A saddle on an M5 stud screws up and down in the top of an 8.5 mm pillar to set a height. Please design what locks it there, at any height and wherever it happens to stop turning.

Measure from the pillar's top face. The saddle's underside is 12.6 mm up, and the stud between is M5 x 0.8. A frame wall stands 10 mm from the stud's axis. Through that wall comes a set screw with a 2 mm dog, centred 1.3 mm above the pillar's top and 1.8 mm to one side of the axis. It presses on your part with about 50 N to steady the mount, and must meet the same surface at any angle. The machine vibrates at about 100 Hz. The fitter has spanners. 300 needed a year.

A threaded collar jammed down on the pillar locks at any height. It is turned from free-cutting steel, tapped M5 right through, and zinc plated.

Its length of 6 mm is split in two. The lower 3 mm stays plain round, 10.5 mm across, for the dog, which covers 0.3 to 2.3 mm above the pillar. The upper 3 mm has two milled flats, 9 mm across, for a spanner. They start 0.7 mm above the dog, so it meets the round whatever angle the collar stops at. At the flats 2 mm of wall is left outside the thread.

There are 6.6 mm free under the saddle, so the collar can be run up and the height changed. Both rims have 0.3 mm chamfers.

The model, in FreeCAD:

```python
"""Lock collar. Its flats lie above the set screw, which thus meets a plain round at any angle."""

import FreeCAD as App
import Part
from FreeCAD import Vector

SADDLE_M = 5
EDGE = 0.3
COLLAR_D, COLLAR_L = 10.5, 6
COLLAR_FLATS = (9, 3)


def ring(outer, bore, length, edge):
    body = Part.makeCylinder(outer / 2, length)
    rims = [e for e in body.Edges if isinstance(e.Curve, Part.Circle)]
    body = body.makeChamfer(edge, rims)
    # The seam goes to +Y, where a flat removes it from the upper chamfer
    body = body.rotated(Vector(0, 0, 0), Vector(0, 0, 1), 90)
    return body.cut(Part.makeCylinder(bore / 2, length))


def flats(across, length):
    """What two spanner flats take away, from z = 0 up."""
    return Part.makeCompound([
        Part.makeBox(2 * across, across, length, Vector(-across, y - across / 2, 0))
        for y in (-across, across)
    ])


result = ring(COLLAR_D, SADDLE_M, COLLAR_L, EDGE).cut(
    flats(*COLLAR_FLATS).translated(Vector(0, 0, COLLAR_L - COLLAR_FLATS[1]))
)
Part.show(result)
```
